- Foot of a benchtop planer; carries bed, columns and height drive. Datum: bench level under the bed's centre, x across, y along the board.
- Columns: 13.98 mm spigots, 25 long, at (±220, ±102), shoulders at z 70; M6 screws from below.
- Leadscrews at (±220, 0): bearings 22 × 6, tops at z 56, under plates with M5 screws at y ±20.
- 10 mm cross shaft at z 22; holders at z 34, M5 at (±177.7, ±16).
- Bed sheet 333 × 304 × 1, top at z 63; M5 clamp screws at (±177, ±90).
- Tables: M6 pivots at y ±164.5, z 51; M6 rest bolts at (±162, ±187), z 29. Load 100 N at y ±460.
- Stop block: M5 shoulder screw at (182, −119), z 56; a peg on the base locates its other end under the height stop's rod at (173, −137).
- Side covers: 14 mm snap tongues at (±223, ±62), z 56.
- Bench bolts M8 or M10.
- 4,000 a year.

So many bosses at different heights, 4,000 times a year, call for a pressure die casting. I use aluminium A380 with 3.5 mm walls and 1 degree of draft, painted dark grey.

The shell is open below. Ribs under the bed end at z 34, which is 7 mm above the cross shaft. Few seats are machined: the bed's seat and the tops of the column bosses have 0.5 mm of stock, the bearing seats are bored, and the column holes are reamed to 14 mm. The column bosses are faced to z 70 in the same setting as the reaming, because a seat left as cast can be out of square. Such a seat pulls its column over by the spigot's play, 0.02 mm in 25, which makes 0.28 mm at the column's top, 346 mm higher, and the head's holes have only 0.1 mm of play. Each column boss runs from z 44 to z 70, so the spigot is held over its full 25 mm.

A table's tip load works on a short base. The pivots hold down 100 × 273 / 22.5 = 1,213 N, or about 610 N each, so each pivot gets its own lug, joined to the foot below it. The feet are only 29 mm high and carry 9 and 11 mm holes for either size of bench bolt. Slots in the deck take the covers' tongues.

The two ends are plain, without lifting ledges. Ledges with their undersides 5 mm above the bench would leave no room for fingers, and would crush them as the machine is set down. The machine is lifted by the handles in the caps on top of its columns.

The part in build123d (millimetres):

```python
"""Base."""

import math
from functools import cache
from build123d import *

DRAFT = 1
CAST = 3.5
PITCH = {4: 0.7, 5: 0.8, 6: 1, 8: 1.25, 10: 1.5, 12: 1.75}  # ISO metric coarse threads; screws in metal get thread-locking compound
BED = 63
BED_T = 1
DECK, FOOT_H, PLATFORM_X, PLATFORM_Y = 56, 29, 184, 149
GUIDE_SCREW = (177, 90)
COLUMN_X = 220
COLUMN_Y = 102
COLUMN_SEAT = 70
SPIGOT_D, BOSS_LOW = 14, 44  # the column's foot and its boss
BENCH_HOLES = [(215, 178, 11), (195, 178, 9)]  # for M10 and M8 bench bolts
STOCK = 0.5  # left on cast faces that are machined
PIVOT_Y, PIVOT_Z, LUG_X, LUG_W = 164.5, 51, 165.4, 18.8
REST_BOLT = (162, 187)
HOLDER_X = 177.7
HOLDER_TOP = 34
HOLDER_SCREW = 16
PLATE_SCREW = 20
TONGUE = (55, 69)
TONGUE_TIP = 223
TONGUE_NOSE = 227
STOP = (173, -137)
ANVIL_SCREW = (182, -119)
UP = (0, 0, 1)
DOWN = (0, 0, -1)
SIDES = (-1, 1)


class Hole:
    """A hole from a point along a direction; kind: tap, ream or flat (a flat floor)."""

    def __init__(self, at, along, d, depth, kind=""):
        self.at, self.along, self.d, self.depth, self.kind = at, along, d, depth, kind


def tan(degrees):
    return math.tan(math.radians(degrees))


def polar(r, degrees, x=0, y=0):
    return x + r * math.cos(math.radians(degrees)), y + r * math.sin(math.radians(degrees))


def bearing_of(a, b):
    return math.degrees(math.atan2(b[1] - a[1], b[0] - a[0]))


def rect(x0, x1, y0, y1, r=0):
    return [(x0, y0, r), (x1, y0, r), (x1, y1, r), (x0, y1, r)]


def flip(points, sx=1, sy=1):
    return [(sx * x, sy * y, *r) for x, y, *r in points]


def across(points):
    """A half outline and its mirror image in x."""
    return points + flip(points, -1)[::-1]


def corners(x, y):
    return [(sx * x, sy * y) for sx in SIDES for sy in SIDES]


def outline(points, grow=0):
    """A face through corners (x, y) or (x, y, radius), its edges moved outward by grow."""
    at = [Vector(*p[:2]) for p in points]
    sense = math.copysign(1, sum(a.cross(b).Z for a, b in zip(at, at[1:] + at[:1])))
    rounds = []
    for a, b, c, (_, _, *r) in zip(at[-1:] + at, at, at[1:] + at[:1], points):
        u, v = (b - a).normalized(), (c - b).normalized()
        b += Vector(u.Y + v.Y, -u.X - v.X) * (sense * grow / (1 + u.dot(v)))
        r = max(r[0] + grow * sense * math.copysign(1, u.cross(v).Z), 0.3) if any(r) else 0
        leg = r * tan(u.get_angle(v) / 2)
        rounds.append((b - u * leg, b + (v - u).normalized() * (math.hypot(r, leg) - r), b + v * leg) if r else (b,))
    edges = []
    for this, following in zip(rounds, rounds[1:] + rounds[:1]):
        if len(this) > 1:
            edges.append(Edge.make_three_point_arc(*this))
        edges.append(Edge.make_line(this[-1], following[0]))
    return Face(Wire(edges))


def blend(sections, on=Plane.XY, mode=Mode.ADD):
    """Straight walls from section to section: (z, corners, grow)."""
    loft([on.offset(z) * outline(points, grow) for z, points, grow in sections], ruled=True, mode=mode)


def pad(points, z0, z1, draft=0, grow=0, on=Plane.XY, mode=Mode.ADD):
    """An outline extruded from z0 to z1, narrowing by the draft."""
    if draft:
        blend([(z0, points, grow), (z1, points, grow - abs(z1 - z0) * tan(draft))], on, mode)
    else:
        extrude(on.offset(z0) * outline(points, grow), z1 - z0, on.z_dir, mode=mode)


def pocket(*args, **words):
    pad(*args, **words, mode=Mode.SUBTRACT)


def trim(*args, **words):
    pad(*args, **words, mode=Mode.INTERSECT)


def peg(d, z0, z1, draft, on):
    r0, r1 = d / 2, d / 2 - abs(z1 - z0) * tan(draft)
    start = on.offset(min(z0, z1))
    return Solid.make_cone(*(r0, r1)[::1 if z1 > z0 else -1], abs(z1 - z0), start) if draft else Solid.make_cylinder(r0, abs(z1 - z0), start)


def post(spots, d, z0, z1, draft=0, on=Plane.XY, mode=Mode.ADD):
    """Round bosses, d across at z0, narrowing by the draft toward z1."""
    add([peg(d, z0, z1, draft, on.shift_origin(on.from_local_coords(spot))) for spot in spots], mode=mode)


def bore(*args, **words):
    post(*args, **words, mode=Mode.SUBTRACT)


def drill(holes):
    """Drilled, reamed and tapped holes; a tap's drill goes three pitches deeper than its thread."""
    add([peg(h.d, -0.5, h.depth, 0, Plane(h.at, z_dir=h.along)) for h in holes], mode=Mode.SUBTRACT)
    if tapped := [h for h in holes if h.kind == "tap"]:
        add([peg(round(h.d - PITCH[h.d], 1), 0, h.depth + 3 * PITCH[h.d], 0, Plane(h.at, z_dir=h.along)) for h in tapped], mode=Mode.SUBTRACT)


def leads(holes):
    """Tapered cores in a die casting, where holes are drilled and tapped afterwards."""
    return [peg(h.d - PITCH[h.d] - 0.3, -STOCK, h.depth + 1, 1.5, Plane(h.at, z_dir=h.along)) for h in holes]


PLINTH = across([(234, -136, 9), (269, -101, 9), (269, 101, 9), (234, 136, 9)])
FOOT = [(154, 100), (154, 197, 9), (230, 197, 12), (268, 100)]
LEADSCREWS = [(s * COLUMN_X, 0) for s in SIDES]
COLUMNS = corners(COLUMN_X, COLUMN_Y)
GUIDE_HOLES = [Hole((x, y, BED - BED_T), DOWN, 5, 13, "tap") for x, y in corners(*GUIDE_SCREW)]
PLATE_HOLES = [Hole((x, y, DECK), DOWN, 5, 12, "tap") for x, y in corners(COLUMN_X, PLATE_SCREW)]
HOLDER_HOLES = [Hole((x, y, HOLDER_TOP), UP, 5, 12, "tap") for x, y in corners(HOLDER_X, HOLDER_SCREW)]
REST_HOLES = [Hole((x, y, FOOT_H), DOWN, 6, 14, "tap") for x, y in corners(*REST_BOLT)]
PIVOT_HOLES = [Hole((x, y, PIVOT_Z), (-math.copysign(1, x), 0, 0), 6.2, LUG_W + 1) for x, y in corners(LUG_X + LUG_W, PIVOT_Y)]
ANVIL_HOLE, ANVIL_SEAT = Hole((*ANVIL_SCREW, DECK), DOWN, 5, 12, "tap"), Hole((*ANVIL_SCREW, DECK), DOWN, 6.1, 1, "flat")  # the seat leaves the stop block's wave washer half pressed; it is drawn flat
ANVIL_WAY = bearing_of(STOP, ANVIL_SCREW)
BASE_HOLES = [*GUIDE_HOLES, *PLATE_HOLES, *HOLDER_HOLES, *REST_HOLES, *PIVOT_HOLES, ANVIL_HOLE, ANVIL_SEAT, *[Hole((x, y, COLUMN_SEAT), DOWN, SPIGOT_D, 29, "ream") for x, y in COLUMNS]]
BASE_SEAT = (21.99, 6)  # bearing 6900


def base_body(wall):
    with BuildPart() as body:
        pad(rect(LUG_X, LUG_X + LUG_W, 144.5, 178, 4), 0, 62, DRAFT, -wall)  # table lug
        trim([(130, -9), (190, -9), (178, 44), (177, 58.2, 12), (130, 58.2)], 160, 190, grow=-wall, on=Plane.YZ)
        pad([(170, 120), (170, 160), (183, 160), (183, 134, 14), (215, 134), (215, 120)], 0, 50 - wall, DRAFT, -wall)
        blend([(0, FOOT, -wall), (FOOT_H - 4, FOOT, -wall - 0.5), (FOOT_H - wall, FOOT, -4.5 - wall / 9)])
        mirror(about=Plane.XZ)
        mirror(about=Plane.YZ)
        blend([(0, PLINTH, -wall), (42, PLINTH, -wall - 0.8), (DECK - wall, PLINTH, -wall * 0.75 - 5)])
        pad(rect(-180, 180, -PLATFORM_Y, PLATFORM_Y), 0, DECK - wall, DRAFT, -wall)
        platform = across([(165.5, -PLATFORM_Y), (165.5, -111), (PLATFORM_X + 1, -111), (PLATFORM_X + 1, 111), (165.5, 111), (165.5, PLATFORM_Y)])
        pad(platform, 0, BED - BED_T + STOCK * (not wall) - wall, DRAFT, -wall)
    return body.part


@cache
def base_casting():
    roof = DECK - 1
    with BuildPart() as base:
        add(base_body(0))
        add(base_body(CAST), mode=Mode.SUBTRACT)
        for x in (-120, -60, 0, 60, 120):  # ribs
            pad(rect(x - 1.7, x + 1.7, -146.5, 146.5), BED - 3, 34, DRAFT)
        for y in (-100, -45, 45, 100):
            pad(rect(-181.5, 181.5, y - 1.7, y + 1.7), BED - 3, 34, DRAFT)
        for x, y in corners(221, 45):
            pad(rect(x - 44, x + 44, y - 1.7, y + 1.7), roof - 2, 34, DRAFT)
        post(COLUMNS, 26, roof, COLUMN_SEAT + STOCK, 2)
        post(COLUMNS, 23, roof, BOSS_LOW, 2)
        bore(COLUMNS, SPIGOT_D - 0.6, COLUMN_SEAT + STOCK, BOSS_LOW, 1.5)
        post(LEADSCREWS, 31, roof, 47, 2)
        bore(LEADSCREWS, 19.4, DECK, 47, 2)
        post([h.at[:2] for h in GUIDE_HOLES], 11, BED - 3, 50, 2)
        post([h.at[:2] for h in (*PLATE_HOLES, ANVIL_HOLE)], 11, roof, 45, 2)
        post([h.at[:2] for h in HOLDER_HOLES], 11.5, BED - 3, HOLDER_TOP, 2)
        post([polar(8.45, ANVIL_WAY + 90, *STOP)], 5, DECK - 3, DECK + 5.5, DRAFT)  # locates the stop block under the rod
        post(corners(*REST_BOLT), 13, FOOT_H - 2, 16, 2)
        bore([h.at[:2] for h in HOLDER_HOLES], 6.5, BED, 52.5, 3)
        add(leads([h for h in BASE_HOLES if h.kind == "tap"]), mode=Mode.SUBTRACT)
        for x, y, d in BENCH_HOLES:
            post(corners(x, y), d + 6, FOOT_H - 2, 0, DRAFT)
            bore(corners(x, y), d + 1, FOOT_H, 0, DRAFT)
        for s in SIDES:
            for t in SIDES:  # stops and slots for the side cover's tongues
                pad(flip(rect(TONGUE_TIP - 3.5, TONGUE_TIP + 0.5, *TONGUE), s, t), DECK - 1, DECK + 3, 2)
                pocket(flip(rect(TONGUE_TIP + 0.2, TONGUE_NOSE + 1, *TONGUE), s, t), DECK - CAST - 1, DECK + 3, -2, 0.2)
    return base.part


with BuildPart() as base:
    add(base_casting())
    pocket(rect(-190, 190, -155, 155), BED - BED_T, BED)
    bore(COLUMNS, 28, COLUMN_SEAT, COLUMN_SEAT + 1)  # faced in the same setting as the reaming, so that the columns stand square
    bore(LEADSCREWS, BASE_SEAT[0], DECK - BASE_SEAT[1], DECK)
    drill(BASE_HOLES)

result = base.part
```
